A porcelain 10 kV bushing is held on a transformer's cover by four rocking clamps. This part lies over the clamps and passes the nuts' pull on to them.

- Four M10 studs, evenly spaced on a circle of 123
- Each nut is tightened to 15 N m: 15 / (0.2 x 0.010) = 7,500 N
- Between each nut and the part lies a conical spring washer, 23 across, which presses with its rim
- Each clamp has a raised crown at its stud, 5 wide along the radius and 26 long; the part may touch only these crowns, so that the clamps can rock
- The crowns' tops are level, 30 above the cover
- The bushing's foot is 100 across and its sheds are 120; the part is put on from the foot's end, before the bushing is set on the cover
- Outside diameter at most 170, so that a socket passes it to the cover's bolts
- Outdoors, −25 to +40 °C, for the transformer's life
- Needed: 1,800 a year

Since the clamps' crowns are level and the part may touch nothing else, a flat ring is enough. I cut it by laser from S355 sheet, 5 thick, and have it hot-dip galvanized against the weather. Zinc plating would fall short of the transformer's life: it is about 10 µm thick and loses 1 to 2 µm a year outdoors, so it is gone in 5 to 10 years. Hot dipping leaves about 70 µm, which at that rate lasts 35 to 70 years. It narrows each hole by 0.14, which holes of 11 on M10 studs can spare.

The bore is 104. It slips over the foot of 100 with 2 a side, which it must, as the sheds of 120 bar the way from above. The outside is 150. Four holes of 11 on the circle of 123 leave 4 of metal toward the bore and 8 toward the outside.

Each nut's load ends in the crown below it. Less the stud's hole, the crown offers about 77 mm², so 7,500 / 77 is roughly 100 MPa of bearing pressure, against a yield of 355. One ring on four studs also can't turn with a nut, as a loose plate under each nut could.

The washers' rims reach well past the crowns, though, and bend the ring over them. Half of a nut's pull, 3,750 N, acts on average 2/π x 11.5 = 7.3 from the stud's line, which is 4.8 beyond the crown's edge: 18,000 N mm. The crown backs a width of 26, less 10 for the hole, so the section is 16 x 5² / 6 = 67 mm³ and the stress about 270 MPa. S235 yields at 235, so the sheet is S355, which leaves about a quarter of its yield to spare at the same thickness.

The part in OpenSCAD (millimetres):

```openscad
// Clamp ring, of S355 sheet, hot-dip galvanized after cutting; sizes are without the coat.

$fn = 96;

CLEAR_M10 = 11;
HV_STUD_CIRCLE = 123;
HV_RING_IN = 104;
HV_RING_OUT = 150;
HV_RING_T = 5;
HV_STUD_ANGLES = [45 : 90 : 315];

eps = 0.01;

module ring(outside, bore, height) {
    difference() {
        cylinder(d = outside, h = height, $fn = 256);
        translate([0, 0, -eps])
            cylinder(d = bore, h = height + 2 * eps, $fn = 256);
    }
}

difference() {
    ring(HV_RING_OUT, HV_RING_IN, HV_RING_T);
    for (angle = HV_STUD_ANGLES)
        rotate([0, 0, angle])
            translate([HV_STUD_CIRCLE / 2, 0, -eps])
                cylinder(d = CLEAR_M10, h = HV_RING_T + 2 * eps);
}
```
